Job: a cross member that carries one end of both side batteries of a small helicopter and the hinge of a latch on each side. Measure from the frame's underside and centreline.

The frame is two plates, each 2 mm thick, with inner faces 25 mm from centre. Each has a notch 8.2 mm wide and 7 mm high, and an M4 clearance hole 15 mm up. The batteries rest 7 mm up, from 29.5 to 100.5 mm out, and have guides 9 mm apart that straddle your part. A 3 mm pin hinges each latch 104.5 mm out and 0.5 mm below the underside; the latch strap has a slot 8.2 mm wide. Open, the strap must fall past level and stop near 103 degrees. Camera or payload plates screw on from below with M3, 12 mm either side of centre.

A hard landing puts 125 N on each side, 65 mm out, and 160 N on the M3 pair. We need 80 a year.

The notches and guides leave room for a bar 8 mm thick, so I mill the whole profile from 8 mm plate. Between the frame plates it stands 21 mm high, enough for an M4 thread in each side. Outside it is 7 mm high, level with the batteries' undersides.

The weak place is where the arm meets the plate. There a 4.2 mm corner relief lets the plate seat square and leaves 6.5 mm of height. The landing makes 125 × 40/56 = 89 MPa, which 7075 carries easily.

Each arm ends in a small eye, reamed for the hinge pin and dropped below the arm so that the latch can fall clear of the battery's way out. The eye's lower outer corner stays square, because it is the stop for the open strap. The two M3 holes are blind, 7 mm of thread, from below. All edge threads are tapped in a jig, then the rail is tumbled and anodised.

CAD program (FreeCAD, mm):

```python
"""Lower rail."""

import math

import FreeCAD as App
import Part
from FreeCAD import Vector

X, Y, Z = Vector(1, 0, 0), Vector(0, 1, 0), Vector(0, 0, 1)
SIDES = (1, -1)
PITCH = {2: 0.4, 2.5: 0.45, 3: 0.5, 4: 0.7, 5: 0.8, 6: 1}  # ISO 261 coarse
GAP = 50
INNER = GAP / 2
FRAME_LOW = 296
FRAME_TOP = 386
BAR_HOLE = 12
RAIL_W = 8
RAIL_SCREW_Z = (311, 379)
LATCH_X = 104.5
LATCH_Z = 295.5
PACK_H = 82.5
PACK_PLAY = 0.5  # to the upper rails, and beside each rail
PACK_FLOOR = FRAME_TOP - PACK_PLAY - PACK_H


def hole(shape, at, way, d, depth):
    return shape.cut(Part.makeCylinder(d / 2, depth, Vector(*at), way))


def blind_thread(shape, at, way, size, depth):
    """A tapped hole, drilled three pitches deeper."""
    shape = hole(shape, at, way, size, depth)
    return hole(shape, at, way, size - PITCH[size], depth + 3 * PITCH[size])


def outline(*corners):
    """A polygon face; a third number rounds that corner."""
    points = [Vector(c[0], c[1], 0) for c in corners]
    arcs, ends = [], []
    for i, (corner, p) in enumerate(zip(corners, points)):
        if len(corner) < 3:
            arcs.append(None)
            ends.append((p, p))
            continue
        r = corner[2]
        a = (points[i - 1] - p).normalize()
        b = (points[(i + 1) % len(points)] - p).normalize()
        half = a.getAngle(b) / 2
        start, end = p + a * (r / math.tan(half)), p + b * (r / math.tan(half))
        middle = p + (a + b).normalize() * (r / math.sin(half) - r)
        arcs.append(Part.Arc(start, middle, end).toShape())
        ends.append((start, end))
    edges = []
    for i, arc in enumerate(arcs):
        edges.append(Part.LineSegment(ends[i - 1][1], ends[i][0]).toShape())
        if arc:
            edges.append(arc)
    return Part.Face(Part.Wire(edges))


def symmetric(*half):
    """An outline from its +X half."""
    return outline(*half, *[(-c[0], *c[1:]) for c in half[::-1]])


def make_lower_rail():
    top, eye = PACK_FLOOR - FRAME_LOW, LATCH_Z - FRAME_LOW
    profile = symmetric((LATCH_X - 10, 0, 6), (LATCH_X - 3, eye - 3.5, 3), (LATCH_X + 3.5, eye - 3.5), (LATCH_X + 3.5, eye + 3.5, 3.4), (LATCH_X - 4.5, eye + 3.5, 3),
                        (LATCH_X - 9, top, 3), (INNER, top), (INNER, 21, 1))  # the eye's square corner stops the open latch
    rail = profile.extrude(Z * RAIL_W).translated(Z * (-RAIL_W / 2))
    for s in SIDES:
        rail = hole(rail, (s * (INNER + 0.2), top + 1.6, -RAIL_W), Z, 4.2, 2 * RAIL_W)  # corner relief for the side plate
        rail = blind_thread(rail, (s * INNER, RAIL_SCREW_Z[0] - FRAME_LOW, 0), X * -s, 4, 9.5)
        rail = blind_thread(rail, (s * BAR_HOLE, 0, 0), Y, 3, 7)
        rail = hole(rail, (s * LATCH_X, eye, -RAIL_W), Z, 3, 2 * RAIL_W)
    return rail


result = make_lower_rail()
Part.show(result)
```
